Each of an instrument's two drawers has a folded steel front, 1.5 mm thick, that sticks out far ahead of the tab it is screwed on by. A hand resting on it would bend it. Add a stiffener inside.

- Datum: the inner corner between the upright tab and the level floor. The tab is 40.5 mm high and 40 mm wide.
- The floor runs 94 mm forward to the front's face, which leans outwards by 9°.
- The inside corners have radii of 1.5 mm.
- Load: 40 N down at the nose, 115 mm ahead of the tab.
- The tab's screws, at 10 mm to each side of the middle, must stay free.
- The front is coated after this part is in. 800 a year.

The front fails in bending because its floor is only 1.5 mm deep in the direction of the load. A plate on edge cures that at once. The moment is 40 × 115 = 4.6 N·m; an upright plate of 1.5 x 40.5 mm has a section modulus of 410 mm³, so it sees about 11 MPa.

I cut it flat from the same 1.5 mm mild steel as the front, so the two weld alike and take one coat together. It stands in the middle, between the screws, and touches tab, floor and face. At the tab it is as high as the tab itself; at the face it reaches a third of the way up, which keeps its top edge nearly level and gives a weld about 40 mm long at both ends.

Its two lower corners have 2 mm radii, so that they clear the folds and the plate sits flat on all three faces.

CAD program (build123d, mm):

```python
"""Drawer web. Carries a hand's weight from the drawer's face to its tab.

x and z count from the instrument's origin: the inner corner between tab and floor lies at x 509,
z 122.5. y counts from the middle of the drawer's front, where the plate stands. x runs forward and z up.
"""

import math
from build123d import *

CHASSIS_T = 2
PANEL_T = 1.5
WAIST_Z = 121
BROW, NOSE, CHIN = (565, 285), (624, 243), (604, WAIST_Z)
NOSE_R = 20
FRONT_ROW = 438
TROUGH_LONG = 133
TROUGH_WALL = 2
ROOT_R = TROUGH_WALL / 2
DRAWER_TOP = 30
CARRIER_HALF = TROUGH_LONG / 2 + ROOT_R + CHASSIS_T
FRONT_BACK = FRONT_ROW + CARRIER_HALF
FRONT_TAB = 163
X, Y, Z = Vector(1, 0, 0), Vector(0, 1, 0), Vector(0, 0, 1)
VIEWS = {"x": (Plane.YZ, X), "y": (Plane.XZ, Y), "z": (Plane.XY, Z)}


def on(place, *point):
    return (place * Pos(*point)).position


def side(corner, y):
    return Vector(corner[0], y, corner[1])


brow_face = Location(side(BROW, 0), (0, math.degrees(math.atan2(BROW[1] - NOSE[1], NOSE[0] - BROW[0])), 0))


def outline(corners):
    with BuildSketch(mode=Mode.PRIVATE) as sketch:
        Polygon(*[c[:2] for c in corners], align=None)
        for c in corners:
            if len(c) > 2:
                fillet(sketch.vertices().sort_by_distance((*c[:2], 0))[0], c[2])
    return sketch.face()


def beside(corners, by):
    """The corners of a line to the left of the given one, by one distance or by one for each edge."""
    points = [complex(*c[:2]) for c in corners]
    ways = [(b - a) / abs(b - a) for a, b in zip(points, points[1:])]
    by = by if isinstance(by, list) else [by] * len(ways)
    mitres = [(s * b - t * a) / (b / a).imag for a, b, s, t in zip(ways, ways[1:], by, by[1:])]
    moved = [p + m for p, m in zip(points, [1j * ways[0] * by[0], *mitres, 1j * ways[-1] * by[-1]])]
    return [(p.real, p.imag) for p in moved]


def prism(view, corners, start, end, mode=Mode.ADD, place=Location()):
    plane, way = VIEWS[view]
    extrude(place * Pos(way * start) * plane.location * outline(corners), end - start, on(place, *way) - place.position, mode=mode)


def about(middle, half):
    return middle - half, middle + half


def flat(place, x, z):
    """A point of a slanted place, as a corner in side view."""
    point = on(place, x, 0, z)
    return point.X, point.Z


def front_section():
    return [(FRONT_BACK, FRONT_TAB), (FRONT_BACK, WAIST_Z), CHIN, (*NOSE, NOSE_R - PANEL_T), flat(brow_face, DRAWER_TOP + 1, 0)]


top, heel, chin, nose, _ = beside(front_section(), PANEL_T)
with BuildPart() as piece:
    prism("y", [top, (*heel, 2), (*chin, 2), tuple((2 * a + b) / 3 for a, b in zip(chin, nose))], *about(0, PANEL_T / 2))

result = piece.part
```
